Upright partition between two columns of hot-swap drive trays, two trays high. Datum: x from its mid-plane, y from the cage's front, z from the top of the cage floor, in mm.

- Trays 106 wide at 107.75 pitch; undersides at z 1 and 29.2, height 26.7.
- Cage roof underside: z 57.4.
- The right-hand trays' levers each hook a claw 4 thick into this part, at z 18 and 46.2, pulling forwards at y 5. A 30 N hand push gives 300 N.
- All tray walls toe in by 1.1 at the rear. The same trays' left walls end at x 2, y 167.75 and must be stopped there.
- Backplane: front face y 169, M3 screws at x 6, z 6.2 and 51.2.
- A left-hand tray's near wall ends 0.4 above the tray's middle; its other wall is full height. A tray put in upside down must be blocked.
- Cooling air flows from front to rear.
- 9,000 a year, three per server.

One stamped sheet can do all these jobs: 1.0 mm galvanised steel from a progressive die, which 9,000 a year justify.

Eight runners, 14 mm long and reaching 9 mm from the mid-plane, are lanced from the sheet and bent to left and right in turn, so each side gets four and no rails are added. Feet along the bottom edge alternate in the same way. They carry the lower trays and are spot welded to the cage floor; a flange at the top is welded to the roof.

Each claw enters a 6 × 6.4 mm window. The strip in front is 4.8 mm wide; as a 6.4 mm beam it sees 300 × 6.4 / 8 / 3.84 = 62 MPa.

Two tabs bent at the rear stop the trays 0.25 mm past their seat, and their tapped collars hold the backplane. The lever plugs the drive into its socket, so the backplane does carry the plugging force, which returns to this sheet through the screws. With the lever shut, the claw lies 0.2 mm behind its strip and can't pull a tray onto the tabs. As stops they only catch a push by hand: 30 N at 2 mm from the mid-plane gives 30 × 2 / 1.23 = 49 MPa. Plugging loads them more. A SATA plug takes up to about 45 N; if one screw bears it all, 6 mm out, and the board keeps the tab flat, which halves the moment, that gives 45 × 6 / 2 / 1.23 = 110 MPa, which this steel bears.

A louvre 1.9 mm high at each level passes over the low wall and stands in the way of the high one. It is lanced to a square front edge, because a round dimple has a 45° flank, and an upside-down tray, pushed hard, can ride over that. Its flanks stay joined to the sheet, so a wall can't slip in under it.

The louvre needs help from the trays. Its crest is 2.4 mm from the mid-plane, and the drive leaves no room for a higher one. With a toe-in of 1.1 mm the high wall's end is at 2.0 mm, so the louvre catches 0.4 mm, and the tray's side play of 0.375 mm takes up nearly all of that. The trays' designer is therefore asked to let the walls toe in by 0.5 mm instead of 1.1. With side play the wall's end then lies 1.0 to 1.75 mm from the mid-plane. A tray that is only 62 mm in can also skew by 0.1 mm, so the louvre catches at least 2.4 − 1.75 − 0.1 = 0.55 mm of it.

The rear tabs are bent to an inner radius of 0.5 mm to suit: their flat starts at 1.0 mm and still meets the wall's end, where a radius of 1 mm would start it at 1.5 mm. So near the bend, a push by hand gives 30 × 1.4 / 1.23 = 34 MPa instead of 49. The cage's two outer walls stop the end trays in the same way, so their designer is asked for the same tabs, and for the same louvres on the right-hand one.

CAD program (FreeCAD, mm):

```python
"""Divider. Its runners are lanced and its feet bent to each side in turn; two tabs stop the trays and carry the backplane.

The solid's z starts at the divider's mid-height, 28.7 above the top of the cage floor. CAGE_Z, TRAY_ZS, BAY_KEYS and CLAW_WINDOWS count z from the server's underside, 2 below the top of the cage floor."""

import math

import FreeCAD as App
import Part
from FreeCAD import Vector

SIDES = (-1, 1)


def row(middle, pitch, count):
    return [middle + (k - (count - 1) / 2) * pitch for k in range(count)]


def grid(xs, ys):
    return [(x, y) for x in xs for y in ys]


T = 1
COLLAR_H = 1
ROW_PITCH = 28.2
CAGE_DEPTH = 169
CAGE_Z = 30.7
CAGE_H = 2 * ROW_PITCH + T
RUNNER_W, RUNNER_L, RUNNER_YS, SLIT = 9, 14, row(82, 20, 8), 1.5
BACKPLANE_SCREWS = grid([6], row(0, 45, 2))
TRAY_H = 26.7
TRAY_ZS = row(CAGE_Z + (T + TRAY_H - ROW_PITCH) / 2, ROW_PITCH, 2)
BAY_KEYS = grid([62], [z + 7.5 for z in TRAY_ZS])
CLAW_Y = 5
CLAW_Z = 3.6
CLAW_T = 4.4
CLAW_WINDOWS = grid([CLAW_Y + 2.8], [z + CLAW_Z for z in TRAY_ZS])

X, Y, Z = Vector(1, 0, 0), Vector(0, 1, 0), Vector(0, 0, 1)


def fold(b_axis, corner, a, b, length, r=T):
    """Bent sheet: signed legs a (along x) and b (along b_axis) run from the outer corner, the length is centred on it, and r is the inner radius."""
    u, v = (T if a > 0 else -T), (T if b > 0 else -T)
    p, q = u * (T + r) / T, v * (T + r) / T
    along = X.cross(b_axis) * length
    start = corner - along * 0.5

    def at(s, t):
        return start + X * s + b_axis * t

    def line(s, t):
        return Part.LineSegment(at(*s), at(*t)).toShape()

    def bend(s, t, radius):
        k = radius / T * math.sqrt(0.5)
        return Part.Arc(at(*s), at(p - u * k, q - v * k), at(*t)).toShape()

    profile = Part.Wire([
        line((a, 0), (p, 0)),
        bend((p, 0), (0, q), T + r),
        line((0, q), (0, b)),
        line((0, b), (u, b)),
        line((u, b), (u, q)),
        bend((u, q), (p, v), r),
        line((p, v), (a, v)),
        line((a, v), (a, 0)),
    ])
    return Part.Face(profile).extrude(along)


def louvres(start, way, points, d, h):
    """Half cones that narrow to d over the height h; each one's square front edge lies on its point."""
    tools, room = [], 2 * d + 4 * h
    for y, z in points:
        cone = Part.makeCone(d / 2 + h, d / 2, h, Vector(start, y, z), Vector(way, 0, 0))
        front = Part.makeBox(room, room, room, Vector(start - room / 2, y - room, z - room / 2))
        tools.append(cone.cut(front))
    return tools


key = -1

x, top = T / 2, CAGE_H / 2

divider = Part.makeBox(T, CAGE_DEPTH - 3.5, CAGE_H - 5, Vector(-x, 0, -(CAGE_H - 5) / 2))

front, back = RUNNER_YS[0] - RUNNER_L / 2, CAGE_DEPTH - 5
divider = divider.fuse(fold(Z, Vector(-x, (front + back) / 2, top), RUNNER_W + x, -5, back - front))

runner_windows = [
    Part.makeBox(T, RUNNER_L + 2 * SLIT, RUNNER_W + 0.4 + 3 * x, Vector(-x, y - RUNNER_L / 2 - SLIT, -3 * x))
    for y in RUNNER_YS
]
divider = divider.cut(runner_windows)

for y, side in zip(RUNNER_YS, 4 * SIDES):
    runner = fold(Z, Vector(-side * x, y, x), side * (RUNNER_W + x), -5 - x, RUNNER_L)
    foot = fold(Z, Vector(-side * x, y, -top), side * (RUNNER_W + x), 5, RUNNER_L)
    divider = divider.fuse(runner).fuse(foot)

for _, z in BACKPLANE_SCREWS:
    divider = divider.fuse(fold(Y, Vector(-x, CAGE_DEPTH, z), 11 + x, -10, 7.4, 0.5))  # bent tightly, so that the tray walls meet the flat

claw_windows = [
    Part.makeBox(T, 6, CLAW_T + 2, Vector(-x, y - 6 / 2, z - CAGE_Z - (CLAW_T + 2) / 2))
    for y, z in CLAW_WINDOWS
]
divider = divider.cut(claw_windows)

# Extruded and tapped M3
collars = [
    Part.makeCylinder((3 + T) / 2, COLLAR_H, Vector(screw_x, CAGE_DEPTH - T, z), -Y)
    for screw_x, z in BACKPLANE_SCREWS
]
taps = [
    Part.makeCylinder(3 / 2, T + COLLAR_H, Vector(screw_x, CAGE_DEPTH, z), -Y)
    for screw_x, z in BACKPLANE_SCREWS
]
divider = divider.fuse(collars).cut(taps)

keys = [(y, z - CAGE_Z) for y, z in BAY_KEYS]
divider = divider.fuse(louvres(key * x, key, keys, 4, 1.9))  # a tray's low wall passes under these; their front edges stop the high one
divider = divider.cut(louvres(-key * x, key, keys, 4, 1.9))

result = divider.removeSplitter()
Part.show(result)
```
